Two parallel bolts join the side plates of a beam trolley and carry a 1 t hoist between them; 4,000 are needed a year. Measured from the bolt's middle, a 15 mm hanger plate sits at the centre, and the inner faces of the two 8 mm side plates lie anywhere from 45.5 to 105.5 mm out, depending on the beam. All three plates have 22.5 mm holes. Loose rings and washers fill the gaps and can be moved outside the plates, so that everything on the bolt always adds up to 273 mm. A fitter must be able to release both ends with hand tools to reset the width. At proof test the hanger pulls on one bolt with 7.75 kN, indoors and dry.

The 22.5 mm holes allow a 22 mm bar, so strength has to come from the material. With the plates at their widest, the bolt is a beam on supports 219 mm apart. It bends with about 410 N m, which is 392 MPa on the full section. S355 would yield, so the bolt is 42CrMo4, hardened to 32 HRC and blackened.

It is round bar, 338 mm long, with 2 mm chamfers to lead on rings and nuts. That leaves 32.5 mm beyond the stack at each end, enough for a 22 mm high M22 lock nut with thread to spare. The M22 x 2.5 thread is cut over the last 42 mm of each end. It starts 127 mm from the middle, outside the plates' outer faces at 113.5 mm, so no thread lies in the bent length. With no head, both ends are alike, and either plate can come off first if the bar can be held. A lock nut grips the thread all the way off, so once one nut is off, a bar that was round throughout would turn with the other and the fitter couldn't release both ends. Each end therefore has two flats, 17 mm across and 8 mm long, for a spanner. They stay clear of the nut, as 10.5 mm of the bar stands out beyond it.

CAD program (OpenSCAD, mm):

```openscad
// Suspension bolt, along z from one end; its middle, the brief's datum, is at z = 169.

$fn = 96;

BOLT_D = 22;
BOLT_L = 338;
FLATS_ACROSS = 17;  // for a spanner that holds the bar
FLATS_L = 8;  // at each end, clear of the nut

lead = 2;
flats_at = (FLATS_ACROSS + BOLT_D) / 2;
eps = 0.01;

// What is milled off one end to leave its two flats
module waste() {
    for (y = [-flats_at, flats_at])
        translate([-BOLT_D / 2, y - BOLT_D / 2, -eps])
            cube([BOLT_D, BOLT_D, FLATS_L + eps]);
}

module bar() {
    rotate_extrude()
        polygon([
            [0, 0],
            [BOLT_D / 2 - lead, 0],
            [BOLT_D / 2, lead],
            [BOLT_D / 2, BOLT_L - lead],
            [BOLT_D / 2 - lead, BOLT_L],
            [0, BOLT_L]
        ]);
}

difference() {
    bar();
    waste();
    translate([0, 0, BOLT_L])
        mirror([0, 0, 1])
            waste();
}
```
